- Carries one load wheel inside the hollow leg of a reach truck. The axle stands still and the wheel turns on two ball bearings of 35 mm bore.
- Datum: the leg's inner face. The inner wall runs from 0 to 15 mm and the outer wall from 102 to 110, both with 35.3 mm holes.
- Bearing centres at 29 and 88 mm.
- A rail lies flat on the inner face and closes that hole, so nothing may stand out there.
- The outer wall has two M6 threads, 26 mm either side of the axle's centre.
- Load: 17.5 kN on the wheel, standing, with the rated load run out.
- A worn wheel must drop out below with the leg in place.
- 400 a year.

Since the rail blocks the inner end, the axle goes in and is held from outside. I turn it from 42CrMo4 bar in one piece with a 68 mm head, 6 mm thick. Two 6.6 mm holes in the head take M6 screws into the outer wall, which stop the axle from turning or creeping out.

With those holes alone, nothing would get it out again: the head lies flat on the wall with no edge to grip, and the rail keeps a drift from the inner end. A worn wheel can't drop until the axle is out, so the head also has two M6 threads right through, 26 mm either side of the centre and square to the two holes. M6 x 14 screws turned into them press on the wall and lift the head 8 mm, enough for a lever.

The shank is 35 mm to suit the bearings and 109 long under the head, so it ends 1 mm short of the rail. A 1 mm chamfer leads it through walls and bearings.

Each bearing puts 8.75 kN on it. With supports at mid-wall, the inner one takes 8.44 kN at 21.5 mm: 181 N m. On a modulus of 4,209 mm³ that is 43 MPa, so the bearing bore sets the diameter and not bending. The thin outer wall sees 9.1 kN on 35 × 8 mm, about 32 MPa.

The model, in build123d:

```python
"""Load axle. Origin: the middle of the head's outer face, 116 mm out from the leg's inner face; z runs inward, toward the rail."""

from build123d import *

CLEAR = {3: 3.4, 4: 4.5, 5: 5.5, 6: 6.6, 8: 9, 10: 11, 12: 13.5, 16: 17.5}
LEG_IN = 440
LEG_OUT = 550
LOAD_BEARING = (35, 80, 21)  # 6307
AXLE_HEAD_D = 68
AXLE_HEAD_T = 6
AXLE_SCREWS = [(-26, 0), (26, 0)]
AXLE_JACKS = [(0, -26), (0, 26)]  # M6 threads; screws in them press on the wall and lift the head


def drilled(places, d, depth):
    """Holes from the head's outer face inward."""
    with Locations(*places):
        Cylinder(d / 2, depth, align=(Align.CENTER, Align.CENTER, Align.MIN), mode=Mode.SUBTRACT)


def turned(*profile):
    """The half section (radius, z) of a round piece, on the XZ plane."""
    with BuildSketch(Plane.XZ) as section:
        Polygon(*profile, align=None)
    return section.sketch


r, length = LOAD_BEARING[0] / 2, LEG_OUT - LEG_IN - 1
with BuildPart() as piece:
    revolve(turned((0, 0), (AXLE_HEAD_D / 2 - 0.5, 0), (AXLE_HEAD_D / 2, 0.5), (AXLE_HEAD_D / 2, AXLE_HEAD_T), (r, AXLE_HEAD_T), (r, AXLE_HEAD_T + length - 1), (r - 1, AXLE_HEAD_T + length), (0, AXLE_HEAD_T + length)), Axis.Z)
    drilled(AXLE_SCREWS, CLEAR[6], AXLE_HEAD_T)
    drilled(AXLE_JACKS, 6, AXLE_HEAD_T)

result = piece.part
```
